Needed: the last shaft of a small gearbox, with its gear, 4,000 a year. Heights z run along the shaft from the case's joint toward the wheel.

Its ends are given, because existing wheels and encoder discs must fit: 37 mm long, centred on z = 0, 5.4 mm across, with 3.7 mm over two flats on the last 8 mm at each end. These ends must be parallel.

Acetal case halves carry it from z = -9.5 to -1.2 and from 8.2 to 10.3; their bores can follow a taper. A loose PA6 gear turns on it between z = -1.1 and 5.4. A 12-tooth acetal pinion, module 0.5, drives it at 2.67:1 from an axis 11.25 mm away, with teeth between z = 5.1 and 7.9. The case's wall is 9.8 mm from the axis.

The wheel loads it with 5 N at z = 27. It turns at 300 rpm and stalls at 0.08 N m.

Gear and shaft are one moulding, so the 0.08 N m crosses no press fit between them. The worst section is where the flats begin, at z = 10.5: 5 × 16.5 = 82 N mm on a modulus of about 10 mm³ gives 8 MPa. Glass-filled PBT takes this easily, stays stiff, and differs from the acetal and PA6 that run against it.

The gear has 32 teeth and lies at z = 5.5 to 7.9. The shaft tapers by 0.6° a side away from it, which lets it leave the mould, up to 5.74 mm just under the gear. The ends can't taper, so two slides close across the flats and form them parallel, with small lead-ins for the wheel.

A 7.2 mm collar reaches to z = 8.1 and takes end thrust on the case, so the gear's face doesn't rub. A core from each end, 1.6 mm where they meet, keeps the thick middle from sinking as it cools.

CAD program (CadQuery, mm):

```python
"""Output shaft."""

from math import acos, cos, degrees, hypot, pi, radians, sin, tan
import cadquery as cq

BORE_DRAFT = 0.6
MODULE, PRESSURE_ANGLE, BACKLASH, ROOT_R = 0.5, 20, 0.16, 0.15
OUTPUT_TEETH = 32
TOOTH_FORM = {OUTPUT_TEETH: (0.25, 0.95, 1.25)}
LEAD_IN = 0.3
OUTPUT_Z = (5.5, 7.9, 8.1)  # the last is the top of its thrust collar
SHAFT_D, SHAFT_FLATS, SHAFT_L, SHAFT_FLAT_L, SHAFT_CORE_D = 5.4, 3.7, 37, 8, 1.6  # TT output shaft
THRUST_COLLAR_D = 7.2
WEB_RECESS = (4, 6, 0.5)  # inner radius, outer radius, depth
SIDES = (-1, 1)


def polar(r, angle):
    return r * cos(radians(angle)), r * sin(radians(angle))


def from_axis(point):
    return hypot(point.x, point.y)


def drafted(depth):
    return abs(depth) * tan(radians(BORE_DRAFT))


def revolved(points):
    """A half section (radius, z) revolved about z."""
    return cq.Workplane("XZ").polyline(points).close().revolve(360, (0, 0, 0), (0, 1, 0))


def gear(teeth, z, width):
    """Involute teeth with filleted roots, one centred on +x."""
    alpha, pitch_r = radians(PRESSURE_ANGLE), MODULE * teeth / 2
    shift, addendum, dedendum = TOOTH_FORM[teeth]
    base_r, root_r, tip_r = pitch_r * cos(alpha), pitch_r + MODULE * (shift - dedendum), pitch_r + MODULE * (shift + addendum)
    thickness = MODULE * (pi / 2 + 2 * shift * tan(alpha)) - BACKLASH / 2

    def half_angle(r):
        roll = acos(min(base_r / r, 1))
        return degrees(thickness / (2 * pitch_r) + tan(alpha) - alpha - tan(roll) + roll)

    flank = (root_r, (root_r + tip_r) / 2 + MODULE / 10, tip_r)
    outline = cq.Workplane("XY", origin=(0, 0, z))
    for k in range(teeth):
        at = k * 360 / teeth
        rising, falling = ([polar(r, at + way * half_angle(r)) for r in flank] for way in SIDES)
        outline = outline.lineTo(*rising[0]) if k else outline.moveTo(*rising[0])
        outline = (
            outline.threePointArc(rising[1], rising[2])
            .lineTo(*falling[2])
            .threePointArc(falling[1], falling[0])
        )
    return (
        outline.close()
        .extrude(width)
        .edges("|Z")
        .filter(lambda e: from_axis(e.Center()) < pitch_r - MODULE / 2)
        .fillet(ROOT_R)
    )


def shaft_d(z):
    """The output shaft at that height: full TT size over both flats, and drafted from there up to its gear."""
    return SHAFT_D + 2 * drafted(SHAFT_L / 2 - SHAFT_FLAT_L - (z if z > OUTPUT_Z[0] else -z))


under, top, collar = OUTPUT_Z
r, end, flat = SHAFT_D / 2, SHAFT_L / 2, SHAFT_L / 2 - SHAFT_FLAT_L

# Both ends are parallel seats of the TT size, for the wheel and an encoder disc
shaft = (
    revolved([(0, -end), (r, -end), (r, -flat), (shaft_d(under) / 2, under), (shaft_d(top) / 2, top), (r, flat), (r, end), (0, end)])
    .faces("<Z or >Z")
    .edges()
    .fillet(0.5)
)
flats = (
    cq.Workplane("YZ")
    .polyline([(SHAFT_FLATS / 2, flat), (SHAFT_D, flat), (SHAFT_D, end), (SHAFT_FLATS / 2 - LEAD_IN, end), (SHAFT_FLATS / 2, end - LEAD_IN)])
    .close()
    .extrude(SHAFT_D, both=True)
    .mirror("XZ", union=True)
    .mirror("XY", union=True)
)
shaft = shaft.cut(flats).union(gear(OUTPUT_TEETH, under, top - under))

inner, outer, depth = WEB_RECESS
shaft = shaft.cut(revolved([(inner, top), (inner + depth / 2, top - depth), (outer - depth / 2, top - depth), (outer, top)]))
shaft = shaft.union(cq.Workplane("XY", origin=(0, 0, top)).circle(THRUST_COLLAR_D / 2).extrude(collar - top))

# A drafted hole from each end, narrowest in the middle
core_r = SHAFT_CORE_D / 2
mouth_r = core_r + drafted(end)
result = shaft.cut(revolved([(0, -end), (mouth_r, -end), (core_r, 0), (mouth_r, end), (0, end)]))
```
